- Body of a small motor: it holds the stator and joins front bracket and rear shield. Positions run from its front end.
- The shoulders of bracket and shield are 107 mm apart and 114 mm across. Their spigots are 110.32 mm in front and 108.92 mm at the rear, each 5 mm long.
- Four M5 tie bolts on a 100 mm circle run inside and pull the ends together.
- Stator core: 110.06 mm across, from 35 to 80 mm, entered from the front. It must stay put under 1.37 N m, hot or cold. A 3 mm pin enters it at 50 mm.
- A quarter turn from the pin, a terminal box stands on two sheet-steel legs, at 45.5 and 104.5 mm, cut to a 114 mm cylinder. Between them the leads leave through a bush with a 12 mm neck, at 89 mm.
- Coolant splash; IP54.
- 12,000 a year.

This part must grip the stator at every temperature. I use steel tube, because it grows with the steel core. Aluminium grows about 11 millionths per kelvin more, so a grip of 0.06 mm on 110 mm would be gone after 50 K of warming. S235 also lets the legs of the terminal box be welded on.

The tube is sawn 2 mm too long and drilled, and it is bored only after welding, since the heat pulls it out of round. Then 1 mm is faced off each end, square to the bore, which leaves 107 mm: bracket and shield carry the rotor's bearings and seat on these ends, and a saw cut would tilt them.

The bore has three steps:
- **110.4 mm in front:** the core slides in with 0.17 mm a side, and the bracket's spigot fits.
- **110 mm from 35 to 80 mm:** here the core is pressed in. A 2 mm cone leads it on.
- **109 mm at the rear:** this leaves a 0.5 mm shoulder that stops the core, and takes the shield's spigot.

The wall is 1.8 mm at its thinnest. A 3 mm hole takes the pin, and a 12 mm hole the bush.

CAD program (FreeCAD, mm):

```python
"""Frame."""

import FreeCAD as App
import Part
from FreeCAD import Vector

FRAME_AT, FRAME_L, FRAME_D = 60, 107, 114
FRONT_BORE = 110.4
FRAME_BORE = 110
REAR_BORE = 109
PIN_AT, PIN_D, PIN_L = 110, 3, 6
CORE_AT = 95
CORE_L = 45
BOX_AT = 135
LEAD_X = -14
LEAD_HOLE = 12


def turned(*outline):
    """A solid of revolution about z from corners (r, z)."""
    points = [Vector(r, 0, z) for r, z in outline]
    face = Part.Face(Part.makePolygon(points + points[:1]))
    return face.revolve(Vector(0, 0, 0), Vector(0, 0, 1), 360)


def bored(d, mouth, floor, lead_in):
    """The outline of a seat, from the lead-in at its mouth to its floor."""
    c, run = lead_in
    return [(d / 2 + c, mouth), (d / 2, mouth + (run if floor > mouth else -run)), (d / 2, floor)]


FRAME_INSIDE = [(FRONT_BORE / 2, 0), *bored(FRAME_BORE, CORE_AT - FRAME_AT - 2, CORE_AT + CORE_L - FRAME_AT, ((FRONT_BORE - FRAME_BORE) / 2, 2)),
                (REAR_BORE / 2, CORE_AT + CORE_L - FRAME_AT), (REAR_BORE / 2, FRAME_L)]

frame = turned((FRAME_D / 2, FRAME_L), (FRAME_D / 2, 0), *FRAME_INSIDE)

# The holes start 1 mm outside the frame
lead_hole = Part.makeCylinder(LEAD_HOLE / 2, PIN_L + 1,
                              Vector(FRAME_D / 2 + 1, 0, BOX_AT - LEAD_X - FRAME_AT), Vector(-1, 0, 0))
pin_hole = Part.makeCylinder(PIN_D / 2, PIN_L + 1,
                             Vector(0, -FRAME_D / 2 - 1, PIN_AT - FRAME_AT), Vector(0, 1, 0))

result = frame.cut(lead_hole).cut(pin_hole)
Part.show(result)
```
